A small servo's case needs a floor that also keeps its circuit board in place. Heights count from the case's underside and x from its centre toward the lead, in mm. The metal sleeve, 35.5×15.1, starts at z 2.0 and has a 16.6×13.3 pocket with R1.75 corners, centred at x 5.5. In that pocket a 16.4×13.1 board must be kept from dropping below z 5.7, where it touches a ledge above. Motor tabs hang to z 1.4 at x -8.9, with 0.8 mm wires running from them to the board. A rubber grommet, 5.2 wide at the 1.3 mm end wall and 6.0 wide behind it, needs its seat at z 1.6. Four 1.4 mm screws enter at (±15.8, ±5.4), and their heads, 2.6 across and 0.8 high, may not stand below the underside. The case should stay shut with the screws out. 20,000 are made a year.

The floor has to hold a board, hide screw heads and clear wires within 2 mm of height, so I mould it in PA6-GF30.

The corners are cut away 1.0 mm high from below. The 0.8 mm heads sit inside with 0.2 mm to spare, on 1.0 mm of material. Elsewhere a recess leaves a 1.0 mm floor, which puts the motor's tabs 0.4 mm clear and gives the wires a path.

Two lips along the pocket's long sides, 1.2 mm thick and 0.06 mm oversize, rise to z 3.5. Their push fit keeps the case together without screws, and 0.3 mm chamfers start them. On the lips stand four posts, 2.0 x 0.9 mm, that end at z 5.7 under the board's long edges. The posts taper so that they leave the mould.

At the lead end the top face is cut 0.4 mm deep, 5.2 mm wide through the wall and 6.2 mm behind it, for the grommet.

The model, in CadQuery:

```python
"""Bottom cover. A tray with reliefs for the screw heads; its posts keep the board against its ledge."""

import cadquery as cq

CASE_L = 35.5
CASE_W = 15.1
CASE_R = 0.7
WALL = 1.0
DRAFT = 0.5
LEAD_IN = 0.3
ROOT_R = 0.3  # inside corners of the mouldings
SLEEVE_Z = 2.0
SCREW_X, SCREW_Y = 15.8, 5.4
CORNERS = [(sx * SCREW_X, sy * SCREW_Y) for sx in (-1, 1) for sy in (-1, 1)]
RELIEF_X, RELIEF_Y, RELIEF_H, RELIEF_R = 14.0, 3.8, 1.0, 1.4
SCREW_CLEAR_D = 1.6
LIP_H, LIP_T, LIP_GRIP = 1.5, 1.2, 0.06  # the lips are a push fit in the sleeve
BAY_X0 = -2.4
BAY_X1 = 13.4
BAY_R = 1.0
NOOK_W = 6.2
END_WALL = 1.3
WEB_R = 0.4
BAY_X = (BAY_X0 + BAY_X1) / 2
LEDGE_L, LEDGE_W, LEDGE_R = 16.6, 13.3, 1.75
BOARD_Z = 5.7
BOARD_POST_L, BOARD_POST_T, BOARD_POST_PITCH = 2.0, 0.9, 10.0
LEAD_Z = 2.8
NOTCH_W, NOTCH_H = 5.2, 2.4  # shared by sleeve and bottom cover
GROMMET_FLANGE_T = 1.0


def block(length, width, height, x=0, z=0):
    """A block that stands on height z, centred on (x, 0)."""
    return cq.Workplane("XY", origin=(x, 0, z)).box(length, width, height, centered=(True, True, False))


def rounded_block(length, width, height, r, x=0, z=0):
    """A block with rounded upright edges."""
    return block(length, width, height, x, z).edges("|Z").fillet(r)


def lips(root_z, tip_z):
    """Two lips that grip the long sides and the corners of a pocket in the sleeve's end."""
    h = tip_z - root_z
    return (
        rounded_block(LEDGE_L + LIP_GRIP, LEDGE_W + LIP_GRIP, h, LEDGE_R + LIP_GRIP / 2, BAY_X, root_z)
        .faces(">Z")
        .edges()
        .chamfer(LEAD_IN)
        .cut(rounded_block(LEDGE_L - 2 * LIP_T, LEDGE_W - 2 * LIP_T, h, LEDGE_R - LIP_T, BAY_X, root_z))
        .cut(block(CASE_L, LEDGE_W - 2 * LEDGE_R, h, BAY_X, root_z))
    )


def bottom_recess():
    """Room for the motor's tabs and wires, and the grommet's seat."""
    h = SLEEVE_Z - WALL
    seat_z = LEAD_Z - NOTCH_H / 2
    seat_h = SLEEVE_Z - seat_z
    seat_x = CASE_L / 2 - END_WALL
    return (
        rounded_block(2 * (RELIEF_X - WALL), LEDGE_W - 2 * LIP_T, h, BAY_R, z=WALL)
        .union(rounded_block(2 * (seat_x - GROMMET_FLANGE_T), 2 * (RELIEF_Y - WALL), h, BAY_R, z=WALL))
        .faces("<Z")
        .edges()
        .fillet(ROOT_R)
        .union(rounded_block(2 * END_WALL, NOOK_W, seat_h, WEB_R, seat_x - END_WALL, seat_z))
        .union(block(2 * END_WALL, NOTCH_W, seat_h, seat_x, seat_z))
    )


reliefs = (
    cq.Workplane("XY")
    .rarray(2 * RELIEF_X + CASE_W, 2 * RELIEF_Y + CASE_W, 2, 2)
    .rect(CASE_W, CASE_W)
    .extrude(RELIEF_H)
    .edges("|Z")
    .fillet(RELIEF_R)
)

board_posts = (
    cq.Workplane("XY", origin=(BAY_X, 0, SLEEVE_Z + LIP_H))
    .rarray(BOARD_POST_PITCH, LEDGE_W - 2 * LIP_T + BOARD_POST_T, 2, 2)
    .rect(BOARD_POST_L, BOARD_POST_T)
    .extrude(BOARD_Z - SLEEVE_Z - LIP_H, taper=2 * DRAFT)
)

screw_holes = cq.Workplane("XY").pushPoints(CORNERS).circle(SCREW_CLEAR_D / 2).extrude(BOARD_Z)

result = (
    rounded_block(CASE_L, CASE_W, SLEEVE_Z, CASE_R)
    .cut(reliefs)
    .faces("<Z")
    .edges()
    .chamfer(LEAD_IN)
    .cut(bottom_recess())
    .union(lips(WALL, SLEEVE_Z + LIP_H))
    .union(board_posts)
    .cut(screw_holes)
)
```
